This is the second of three telescoping sections in a tripod leg, three to a tripod, so 90,000 a year.

Above, it slides in a hexagonal tube 22 mm across flats inside. Below, a hexagonal tube 16 mm across flats slides in it. Both gaps are filled by guide shells that need 1 mm all round. This section's own shells sit on its top end, each held by a 6.1 mm peg pressed in 16 mm below the top, on two opposite flats.

A lock collar seats on the lower end. Its 9.2 mm pad must reach the inner tube 8.5 mm above that end, in line with one peg. Its 3.8 mm snap pip sits 6 mm above the end, one flat round from the pad.

Pushed home, there is 469 mm between the collar's seat and the closed end above. We want all the length we can get. Loads: 150 N along the leg, and 9 N across it, 825 mm beyond the upper tube. Damp sites.

The neighbours settle the section. A hexagon 20 mm across flats with a 1 mm wall leaves the 1 mm for shells both outside, against 22 mm, and inside, 18 against 16 mm.

Bending is the main load: 9 N × 825 mm / 289 mm³ = 26 MPa, far below what 6063-T6 aluminium yields at. The thin wall is therefore enough and keeps the tube near 80 g.

A constant section in this quantity is an extrusion job. Corners of 2.5 mm outside and 1.5 mm inside keep the wall even. The tube is sawn to 465 mm, which uses the space but for 4 mm, then drilled and anodised against damp.

The holes follow the neighbours. Two of 6 mm grip the 6.1 mm pegs. A 10.5 mm window lets the pad through with 0.65 mm to spare all round, and a 4 mm hole takes the collar's snap. The highly bent length below the upper tube stays free of holes when the leg is fully drawn out.

The part in FreeCAD (millimetres):

```python
"""Middle tube."""

import math

import FreeCAD as App
import Part
from FreeCAD import Vector

MIDDLE_AF, CORNER = 20, 2.5
TUBE_WALL, INNER_LENGTH = 1, 465
COLLAR_H = 27
LIP = 5
CATCH_D = 4
CATCH_AT = 6
PEG_AT = 16
PEG_D = 6
LOCK_TURN = -60
PAD_HOLE = 10.5


def hexagon(af, length, corner=CORNER):
    """A leg's section, with flats toward x, extruded down by length."""
    r = af / 3**0.5
    points = [
        Vector(r * math.sin(math.radians(a)), r * math.cos(math.radians(a)), 0)
        for a in range(0, 360, 60)
    ]
    section = Part.Face(Part.makePolygon(points + points[:1]))
    prism = section.extrude(Vector(0, 0, -length))
    upright = [e for e in prism.Edges if e.BoundBox.ZLength > length / 2]
    return prism.makeFillet(corner, upright)


def hole(turn, z, d):
    """A cutter through one wall, from the flat that faces the angle turn."""
    cutter = Part.makeCylinder(d / 2, 3, Vector(af / 2, 0, z), Vector(-1, 0, 0))
    return cutter.rotated(Vector(0, 0, 0), Vector(0, 0, 1), turn)


af = MIDDLE_AF
length = INNER_LENGTH

bore = hexagon(af - 2 * TUBE_WALL, length, CORNER - TUBE_WALL)
result = hexagon(af, length).cut(bore)

for turn, z, d in [
    (LOCK_TURN, -PEG_AT, PEG_D),
    (LOCK_TURN + 180, -PEG_AT, PEG_D),
    (LOCK_TURN, COLLAR_H / 2 - LIP - length, PAD_HOLE),
    (0, CATCH_AT - length, CATCH_D),
]:
    result = result.cut(hole(turn, z, d))

Part.show(result)
```
